The bed of a tilting test stand is a long, closed steel box. Its underside is made in two equal halves, and this is one of them.

Datum: the middle of the bed.
- It fits between side walls 1,220 mm apart and runs from the middle to an end bar 1,320 mm away. It is welded to both, and to the other half, after everything else is in place.
- Cross ribs stand above it: at 300, 715 and 1,050 mm in one half, at 110, 525 and 950 in the other.
- It carries up to 50 kN along the bed, as the box's lower flange.
- In the second half a cable rises 210 mm from the middle and 530 mm off the centre line, from a run 515 mm above this plate. A fitter must be able to reach in and guide it once the box is closed.
- Paint shop and dry hall. Four a year.

As the last plate of a closed box it must be weldable from outside and still let a hand in. It is S355 plate, 15 mm thick, 1,317 x 1,216 mm, plasma-cut; the rim and the holes are dressed on the grinder, because hands go through them.

The plate lies flush with the walls' lower edges. One as large as its opening, 1,320 x 1,220 mm, might not drop in, and square edges would leave the outside weld no groove. So it is 3 mm shorter and 4 mm narrower, for gaps of 2 mm at the walls, at the end bar and between the halves, and its lower edges have a bevel of 6 mm at 45 degrees. A weld that deep carries the load at 50,000 / (1,216 x 6) = 6.9 MPa.

Two slots, each 300 x 160 mm with round ends, lie across the bed at 250 mm either side of the centre line, 412 mm from the middle. They leave 616 mm of the width, so 50 kN gives 50,000 / (616 x 15) = 5.4 MPa.

Both halves are the same piece, turned round. With the slots 75 mm farther out, the rib at 525 mm would cross them in the half with the cable. About 110 mm would stay open on the cable's side, enough for a hand but not for an arm with a tool, and the cable runs an arm's length up. At 412 mm they reach from 332 to 492 mm, clear of the ribs in both halves, and all 160 mm stay open.

The model, in CadQuery:

```python
"""Bed floor. The origin is on its underside's centre line, 660 mm from the middle of the bed; x points to the end bar, z into the box."""

import cadquery as cq

SEAT_SINK = 3
COLUMN_X = 1865
POST_W = 200
PAD_T = 15
BLOCK_H = 60
PAD_X = -POST_W / 2 - PAD_T
CARRIAGE_X = PAD_X - BLOCK_H + SEAT_SINK  # back of a lift carriage, from the middle of its column
PLATE_T = 40
RING_H = 56
RING_Z = PLATE_T - SEAT_SINK
DISC_T = 27
DISC_Z = RING_Z + RING_H
COUPLING_T = 95
COUPLING_GAP = 8
COUPLING_Z = DISC_Z + DISC_T + COUPLING_GAP
CHEEK_T = 50
END_T = 37
PLATE_X = COLUMN_X + CARRIAGE_X  # the carriages' backs, from the middle of the stand
CHEEK_X = PLATE_X - COUPLING_Z - COUPLING_T
BED_X = CHEEK_X - CHEEK_T - END_T
BED_W = 1250
BED_WALL = 15
SILL_W = 60
WALL_SET_BACK = 3
BED_RIB_W = BED_W - 2 * BED_WALL
WALL_L = BED_X - WALL_SET_BACK
FLOOR_L = WALL_L - SILL_W  # of the opening, from the middle of the bed
FLOOR_GAP, FLOOR_BEVEL = 2, 6  # gap at the walls, the end bar and the other half; groove for the weld from outside
HAND_HOLE_X = 412  # from the middle of the bed; clear of the ribs in both halves

floor = (
    cq.Workplane("XY")
    .center(-FLOOR_GAP / 4, 0)  # the two halves share the gap between them
    .rect(FLOOR_L - 1.5 * FLOOR_GAP, BED_RIB_W - 2 * FLOOR_GAP)
    .extrude(BED_WALL)
    .faces("<Z")
    .edges()
    .chamfer(FLOOR_BEVEL)
)

# hand holes for the cable
hand_holes = (
    cq.Workplane("XY")
    .pushPoints([(HAND_HOLE_X - FLOOR_L / 2, -BED_W / 5), (HAND_HOLE_X - FLOOR_L / 2, BED_W / 5)])
    .slot2D(300, 160, 90)
    .extrude(BED_WALL)
)

result = floor.cut(hand_holes)
```
